In each joint of our robot arm, two cable bundles of 2.2 mm lie side by side and pass through a fixed circuit board into a turning metal sleeve. They need a guide in the board that keeps them off the board's edge and off the sleeve's mouth.

Take the board's sleeve side as z = 0. The board is 1.6 mm thick and has an 8 mm hole. The sleeve is on the same axis, has a 5.6 mm bore, and starts 0.9 mm below the board. A ring magnet of 15 mm sits flush round the sleeve's end. Both turn up to 160° either way and must not touch the guide. On the upper side the cables come in flat, their middles 1.1 mm above the board, then rise by 1 mm and bend down into the hole. The nearest connector is 9 mm from the axis. The guide is fitted by hand from above and must stay put. Each arm has six joints, so 3,600 a year.

Acetal is slippery and springy, which suits both the rubbing cables and a snap fit. The ring is small and round, so it is turned from rod and then slit.

The bore is 5 mm. The two bundles take about 4.5 mm, and the guide is narrower than the 5.6 mm sleeve, so the cables clear the sleeve's turning edge. A 1 mm chamfer at the top eases their bend.

A 9.5 mm flange, 0.6 mm high, rests on the board. The cables come in lying on the board, and their rise of 1 mm lifts them over the flange. Under the board an 8.4 mm bead holds the ring in. To pass the 8 mm hole the bead must lose 0.4π = 1.3 mm of its girth, and the slit is 1.5 mm wide. The bead reaches 0.6 mm below the board, which leaves 0.3 mm to the turning sleeve and its magnet. On a board 10% thinner, 1.44 mm, the ring sits 0.16 mm lower and still clears them by 0.14 mm.

The bead's upper edge lies 0.2 mm below the board, which leaves 1.8 mm between flange and bead. A usual 1.6 mm board may be 10% thicker, 1.76 mm. With the edge only 0.05 mm below the board, the room of 1.65 mm would be 0.11 mm too short for that, and the bead would stay stuck in the hole. On a 1.6 mm board the ring can lift by 0.2 mm, which only takes it away from the sleeve.

The model, in CadQuery:

```python
"""Board grommet. It stands still in the drive board, and leads the harness into the wire sleeve."""

import cadquery as cq

BUSH_BEAD = 0.2
BUSH_SLIT = 1.5
BOARD_T = 1.6
DRIVE_BOARD_HOLE = 8
GROMMET_D, GROMMET_BORE, GROMMET_LIP = 9.5, 5, 0.6  # narrower than the wire sleeve, so that the harness clears the sleeve's turning mouth
GROMMET_PLAY = 0.2  # the board may be 1.76 thick, and the bead must still come out below it

body, bead, top = DRIVE_BOARD_HOLE - 0.1, DRIVE_BOARD_HOLE + 2 * BUSH_BEAD, BOARD_T + GROMMET_LIP

profile = [
    (bead / 2 - 0.3, -GROMMET_LIP),
    (bead / 2, -GROMMET_LIP + 0.3),
    (bead / 2, -GROMMET_PLAY),
    (body / 2, -GROMMET_PLAY),
    (body / 2, BOARD_T),
    (GROMMET_D / 2, BOARD_T),
    (GROMMET_D / 2, top - 0.2),
    (GROMMET_D / 2 - 0.2, top),
    (GROMMET_BORE / 2 + 1, top),
    (GROMMET_BORE / 2, top - 1),
    (GROMMET_BORE / 2, -GROMMET_LIP + 0.2),
    (GROMMET_BORE / 2 + 0.2, -GROMMET_LIP),
]

ring = cq.Workplane("XZ").polyline(profile).close().revolve(360, (0, 0), (0, 1))
slit = cq.Workplane("XY").box(20, BUSH_SLIT, 20, centered=(False, True, True))

result = ring.cut(slit)
```
